- Stops a robot's waist softly at the end of its turn, one piece for each direction.
- Lies in a ring track of the cast base: mean radius 72 mm, 24 mm wide, 28 mm deep, end corners of radius 5.2 mm.
- Measured from the track's middle, the track ends at 144° and the steel dog that strikes the piece arrives at 94°.
- Above the track runs a groove of the turntable, equally wide, with its roof 36.5 mm above the track floor.
- Energy: up to about 140 J in one blow, with the arm stretched and loaded. This is a rare event, since the controller stops earlier.
- It must stay in place when the dog leaves.
- Needed: 300 a year.

Between track end and dog there are 50°, or 63 mm along the middle of the track, and I fill all of it, because length is what keeps the force down. If 140 J squeeze the piece by 40%, or 25 mm, the mean force is 5.6 kN and the peak, since rubber stiffens, about 14 kN. That has to be tested.

Rubber keeps its volume, so it needs somewhere to go. The section is 20 × 25 mm, or 500 mm². Squeezed by 40% it grows to 833 mm², and track and groove together offer 24 × 36.5 = 876 mm². A piece that filled the 24 × 28 mm track from the start would run out of room at 23%.

The corners have a radius of 3.2 mm and clear the track's rounder ones, so that the end beds flat. Polyurethane plate of 95 Shore A, 25 mm thick, is milled to this outline, which needs no mould. A much softer grade would fill the room before it had taken the 140 J. The piece is glued to the track's end by its end face only: floor and sides stay free of glue, since the dog's end of the piece slides 25 mm along them.

CAD program (CadQuery, mm):

```python
"""J1 buffer. Narrower than its track, so that it has room to swell.
The z axis is the ring track's, and z = 0 its floor. The piece is drawn with its middle on +y, not at its place 94 to 144 degrees from the track's middle."""

import math
import cadquery as cq

DOG_R = 72
TRACK_WIDE = 24
TRACK_CORNER = 5.2
J1_BUFFER = (20, 25, 50)


def polar(r, degrees):
    return r * math.cos(math.radians(degrees)), r * math.sin(math.radians(degrees))


wide, high, angle = J1_BUFFER
corner = TRACK_CORNER - (TRACK_WIDE - wide) / 2
inner, outer = DOG_R - wide / 2, DOG_R + wide / 2
start, end = 90 - angle / 2, 90 + angle / 2

buffer = (
    cq.Workplane("XY")
    .moveTo(*polar(inner, start))
    .lineTo(*polar(outer, start))
    .threePointArc(polar(outer, 90), polar(outer, end))
    .lineTo(*polar(inner, end))
    .threePointArc(polar(inner, 90), polar(inner, start))
    .close()
    .extrude(high)
    .edges("|Z")
    .fillet(corner)
)

result = buffer
```
